An encoder rides on the end of a motor shaft, and this part keeps its body from turning. The shaft end shifts about 0.06 mm lengthwise as the motor warms, and the encoder must follow.

Measured from the encoder's mounting face and the shaft axis:
- Encoder body 50 mm in diameter; four M2.5 screws on a 33 mm circle, at 45 degrees to the line through the bosses.
- A 15 mm collar of the encoder's shaft stands 2 mm out of the face and turns at 5,000 rpm.
- Two fixed bosses, 3.7 mm in front of the face, with M3 screws at 29 mm radius on opposite sides. The screws go in from the encoder's side, with 5.6 mm heads.
- A third boss, at the same height and radius, 30 degrees from one of these two (clockwise from it, seen from the shaft's front end). It carries an earth lug 6 mm across and 0.8 mm thick, fitted before the encoder; the lug's barrel points away from the nearer tether boss.
- The encoder's angle must be adjustable by at least 5 degrees either way, then clamped.
- Up to 100 °C; 10,000 a year.

The part has to be stiff in rotation and soft along the shaft, which is how a thin flat spring behaves. I use 301 spring strip, 0.2 mm thick, punched and then bent on a multi-slide.

A flat ring, 38 mm outside, lies on the encoder under its four screws. The 22 mm opening leaves 3.5 mm all round the spinning collar. Two ears, 18 mm wide, step forward by 3.5 mm; with the sheet's thickness they meet the bosses at 3.7 mm, so the spring is clamped without preload. Their width resists rotation, while the thin sheet bends for the 0.06 mm of movement.

Each ear has a curved slot, 3.4 mm wide, centred on the shaft's axis at 29 mm radius. It lets the encoder turn 9 degrees one way before the M3 screws are tightened. The other way, clockwise seen from the shaft's front end, the edge of one ear meets the earth lug after 5.5 degrees. That still gives the 5 degrees needed, where the ear clears the lug by 0.25 mm. At that radius the screw heads clear the 50 mm body by 1.2 mm. The ears end at 32.6 mm, about 2 mm outside the slots.

CAD program (FreeCAD, mm):

```python
"""Encoder tether. z = 0 lies on the encoder's face; the ears step forward to the bosses."""

import FreeCAD as App
import Part
from FreeCAD import Vector
from math import cos, radians, sin

CLEARANCE = {2.5: 2.9, 3: 3.4, 4: 4.5}
BOSS_R = 29
TETHER_T, TETHER_BEND, TETHER_STEP, TETHER_WEB = 0.2, 1.2, 3.5, 19
TETHER_W, TETHER_RING, TETHER_REACH, TETHER_SWING = 18, (22, 38), 32.6, 9
ENCODER_CIRCLE = 33


def polar(r, angle):
    return Vector(r * cos(radians(angle)), r * sin(radians(angle)), 0)


ENCODER_SCREWS = [polar(ENCODER_CIRCLE / 2, angle) for angle in (45, 135, 225, 315)]


def tether_slot(radius):
    """The curved slot of the +X ear, about the shaft's axis."""
    r = CLEARANCE[3] / 2
    a = TETHER_SWING
    inner, outer = radius - r, radius + r
    edges = [
        Part.Arc(polar(outer, -a), polar(outer, 0), polar(outer, a)).toShape(),
        Part.Arc(polar(outer, a), polar(radius, a) + polar(r, a + 90), polar(inner, a)).toShape(),
        Part.Arc(polar(inner, a), polar(inner, 0), polar(inner, -a)).toShape(),
        Part.Arc(polar(inner, -a), polar(radius, -a) + polar(r, -a - 90), polar(outer, -a)).toShape(),
    ]
    return Part.Face(Part.Wire(edges))


def tether_outline(reach):
    height = 4 * TETHER_STEP
    base = Vector(0, 0, -height / 2)
    ring = Part.makeCylinder(TETHER_RING[1] / 2, height, base)
    bar = Part.makeBox(2 * reach, TETHER_W, height, base + Vector(-reach, -TETHER_W / 2, 0))
    outline = ring.fuse(bar).removeSplitter()

    def uprights(shape):
        return [e for e in shape.Edges if isinstance(e.Curve, Part.Line) and e.BoundBox.ZLength > height / 2]

    outline = outline.makeFillet(3, [e for e in uprights(outline) if abs(e.CenterOfMass.x) > reach - 1])
    return outline.makeFillet(1, [e for e in uprights(outline) if abs(e.CenterOfMass.x) < TETHER_RING[1] / 2])


def half_profile(side):
    """The bent strip's edges from the middle to one ear and back; side is 1 for +X, -1 for -X."""
    def point(x, z):
        return Vector(side * x, -TETHER_RING[1], z)

    def line(a, b):
        return Part.makeLine(point(*a), point(*b))

    def bend(x, z, r, sx, sz):
        d = r * cos(radians(45))
        return Part.Arc(point(x + sx * r, z), point(x + sx * d, z + sz * d), point(x, z + sz * r)).toShape()

    t, r_in, r_out = TETHER_T, TETHER_BEND, TETHER_BEND + TETHER_T
    x1, z1 = TETHER_WEB + t - r_out, r_out
    x2, z2 = TETHER_WEB + t + r_in, TETHER_STEP - r_in
    return [
        line((0, 0), (x1, 0)),
        bend(x1, z1, r_out, 1, -1),
        line((TETHER_WEB + t, z1), (TETHER_WEB + t, z2)),
        bend(x2, z2, r_in, -1, 1),
        line((x2, TETHER_STEP), (TETHER_REACH, TETHER_STEP)),
        line((TETHER_REACH, TETHER_STEP), (TETHER_REACH, TETHER_STEP + t)),
        line((TETHER_REACH, TETHER_STEP + t), (x2, TETHER_STEP + t)),
        bend(x2, z2, r_out, -1, 1),
        line((TETHER_WEB, z2), (TETHER_WEB, z1)),
        bend(x1, z1, r_in, 1, -1),
        line((x1, t), (0, t)),
    ]


profile = Part.Wire(half_profile(1) + half_profile(-1)[::-1])
tether = Part.Face(profile).extrude(Vector(0, 2 * TETHER_RING[1], 0)).removeSplitter()
tether = tether.common(tether_outline(TETHER_REACH))

bottom = Vector(0, 0, -2 * TETHER_STEP)
depth = 4 * TETHER_STEP
holes = [Part.makeCylinder(TETHER_RING[0] / 2, depth, bottom)]
for screw in ENCODER_SCREWS:
    holes.append(Part.makeCylinder(CLEARANCE[2.5] / 2, depth, screw + bottom))
slot = tether_slot(BOSS_R).translated(bottom).extrude(Vector(0, 0, depth))
for angle in (0, 180):
    holes.append(slot.rotated(Vector(0, 0, 0), Vector(0, 0, 1), angle))
tether = tether.cut(holes)

result = tether
Part.show(result)
```
